The nozzles of our spraying drone hang on thin rods under the motors. Branches and rough ground catch them, and the rod must then swing aside and come back, not bend or break its mount.

You design the joint at the top. Its seat is a flat 40 mm long and 9 mm wide under the motor mount, with two M3 threads 15 mm to either side of the centre. Take the seat as datum. The rod is aluminium tube, 15 mm outside and 11 inside, hanging straight down from 20 mm under the seat. The nozzle's tip is 209 mm under it. Rod and nozzle weigh about 50 g.

In flight the rod has to hang steady. The joint gets pesticide, fertiliser, sun and frost. Four to a craft, 12,000 a year.

The joint itself has to be the spring, so I mould it in EPDM, which stays flexible in frost and sun. A metal hinge with a return spring would need several parts that corrode.

A flange 40 x 25 x 8 mm lies against the seat, which backs only the middle 9 mm of its width. Its top 2 mm are a plate of stainless steel 304 with the same outline, bonded to the rubber in the mould, with a 9 mm hole for the bore and 3.4 mm holes for the screws. Under the plate, two 4.6 mm holes in the rubber take steel spacer bushes of 5 mm. They clamp the plate to the seat, so that the screws tighten on metal and don't crush the rubber. Below the flange a 23 mm neck does the bending, with a 9 mm bore through it.

The plate is there because the bushes' 6.5 mm rims can't hold a flange that is all rubber. To swing the rod 30° across the seat takes about 2 N m, with EPDM at 4 MPa and 12 mm of rubber between flange and rod. Levered over the seat's edge, 4.5 mm from the screws' line, that pulls about 220 N on each rim, or 16 MPa on the rubber under it, and the flange tears off. The plate passes that pull to the bushes and screws, steel on steel. Its holes leave 24 mm of steel along the screws' line. Even if that takes the whole 2 N m, it bends at about 125 MPa, and this steel yields at about 200. The neck pulls on the bond with less than 2 MPa, which a sound bond of rubber to steel bears. The plate weighs 13 g.

I ask the bushes' designer to make them 6 mm long under the rim instead of 8. With the plate that makes 8 mm again, so the screws keep their length. The model below shows plate and rubber as one body.

From 20 mm down the bore widens to a 28 mm deep socket. The rod stops on that shoulder. The socket is 14.6 mm, so it grips the rod by 0.4 mm, and its thin wall lets a clamp round the outside squeeze it tighter. Two core pins form the bores and meet at the shoulder, so the mould opens simply.

The model, in CadQuery:

```python
"""Rod root."""

import cadquery as cq

ROOT_FLANGE, ROOT_SCREW_X, ROOT_BOSS_D, ROOT_SLEEVE_D, ROOT_L, ROOT_SOCKET = (40, 25, 8), 15, 23, 20, 48, 28
ROD_D = 15
ROOT_BORE = 9
ROOT_BUSH_HOLE = 4.6
ROOT_PLATE_T, ROOT_PLATE_HOLE = 2, 3.4  # the flange's top is a stainless steel plate, bonded to the rubber in the mould
ROD_GRIP = 0.4
ROD_SCREWS = [(-ROOT_SCREW_X, 0), (ROOT_SCREW_X, 0)]

length, width, thick = ROOT_FLANGE
flange = cq.Workplane("XY").rect(length, width).extrude(-thick).edges("|Z").fillet(10)
sleeve = (
    cq.Workplane("XZ")
    .polyline([(0, -thick), (0, -ROOT_L), (ROOT_SLEEVE_D / 2 - 0.5, -ROOT_L), (ROOT_SLEEVE_D / 2, -2 * thick - 3),
               (ROOT_BOSS_D / 2, -2 * thick), (ROOT_BOSS_D / 2, -thick)])
    .close()
    .revolve(360, (0, 0, 0), (0, 1, 0))
)
bore = cq.Workplane("XY").circle(ROOT_BORE / 2).extrude(-ROOT_L)
socket = cq.Workplane("XY", origin=(0, 0, -ROOT_L)).circle((ROD_D - ROD_GRIP) / 2).extrude(ROOT_SOCKET)
screws = cq.Workplane("XY").pushPoints(ROD_SCREWS).circle(ROOT_PLATE_HOLE / 2).extrude(-thick)
# the bushes end under the plate and clamp it
bushes = (
    cq.Workplane("XY", origin=(0, 0, -ROOT_PLATE_T))
    .pushPoints(ROD_SCREWS)
    .circle(ROOT_BUSH_HOLE / 2)
    .extrude(-(thick - ROOT_PLATE_T))
)

result = flange.union(sleeve).cut(bore).cut(socket).cut(screws).cut(bushes)
```
